A drone's stabilised camera, about 90 g with its motors, hangs from a plate that floats on four soft isolators inside the head, and 50,000 plates are needed a year. With x from the centreline and y forward from the aircraft's middle, the isolators sit at (±18, 71) and (±18, 93) and snap in by a groove 6 mm across and 1 mm high, under lips 9 mm across; the camera's motor bolts on below at (0, 95) with three M1.6 screws on an 11 mm circle, one of them straight ahead. The leads of the camera and of its other two motors come up through the middle in a 3.9 mm sleeve, and this motor's own leads pass the plate's right side at (16.5, 82). A small controller stands on top, on M1.6 screws at (±8, 76), and the head leaves room to x = ±24 from y = 62 to 99, and to x = ±18 from there to y = 107.

The isolators' grooves ask for a 1 mm sheet, and the camera for one that doesn't bend in step with the rotors. Aluminium 5052-H32 is stiff and light enough. One stroke of a compound die pierces and blanks the whole flat part, so the holes keep their places to each other.

The outline is 46 mm wide at both pairs of isolators and 27 mm between them, which lets the motor's own leads by. Forward it runs on to y = 104.5, to surround the motor's front screw.

The isolators' holes are 6 mm, with 2 mm of metal left to the edge. That is twice the thickness, so the web doesn't distort in the die. Screw holes are 1.8 mm and the leads' hole 4.3 mm, which leaves 0.2 mm round the sleeve.

Tumbling takes off the burr, which would cut the soft lips. Black anodising follows.

The model, in build123d:

```python
"""Gimbal plate."""

from math import cos, radians, sin, tan
from build123d import *

SMALL_CLEAR_D = 1.8  # for M1.6
GIMBAL_AT = (0, 95, 30)
BIG_MOTOR = (19, 8, 11)
GIMBAL_HOLES = (90, 210, 330)
CABLE_BORE = 4.3
ISOLATORS = [(x, y) for x in (-18, 18) for y in (71, 93)]
ISOLATOR_HOLE_D = 6
MOUNT_T = 1
CONTROL_Y = 76
CONTROL_EAR = 8


def polar(radius, angle):
    return radius * cos(radians(angle)), radius * sin(radians(angle))


def whole(half):
    """A plan from its right half."""
    return [*half, *((-x, y, r) for x, y, r in reversed(half))]


def outline(corners, z=0, inset=0):
    """A closed wire through anticlockwise corners (x, y, radius), moved inward by inset."""
    points, turns = [Vector(x, y, z) for x, y, _ in corners], []
    for k, point in enumerate(points):
        come, go = (point - points[k - 1]).normalized(), (points[(k + 1) % len(points)] - point).normalized()
        tip = point + Vector(0, 0, 1).cross(come + go) * (inset / (1 + come.dot(go)))
        radius = corners[k][2] and max(corners[k][2] - (inset if come.cross(go).Z > 0 else -inset), 0.2)
        reach = radius * tan(radians(come.get_angle(go)) / 2)
        turns.append((tip - come * reach, come, tip + go * reach))
    edges = []
    for (start, way, end), following in zip(turns, turns[1:] + turns[:1]):
        edges += [Edge.make_tangent_arc(start, way, end)] if start != end else []
        edges.append(Edge.make_line(end, following[0]))
    return Wire(edges)


MOUNT_PLAN = [(23, 66, 4), (23, 76, 4), (13.5, 78, 2), (13.5, 86, 2), (23, 88, 4), (23, 98, 4), (10, 99, 2), (5, 104.5, 4)]


def motor_screws(motor):
    return [polar(motor[2] / 2, angle) for angle in GIMBAL_HOLES]


PLATE_SCREWS = [(CONTROL_EAR, CONTROL_Y), (-CONTROL_EAR, CONTROL_Y), *((x, GIMBAL_AT[1] + y) for x, y in motor_screws(BIG_MOTOR))]

with BuildPart() as plate:
    extrude(Face(outline(whole(MOUNT_PLAN))), MOUNT_T)
    for d, places in ((ISOLATOR_HOLE_D, ISOLATORS), (CABLE_BORE, [GIMBAL_AT[:2]]), (SMALL_CLEAR_D, PLATE_SCREWS)):
        with Locations(*places):
            Hole(d / 2)

result = plate.part
```
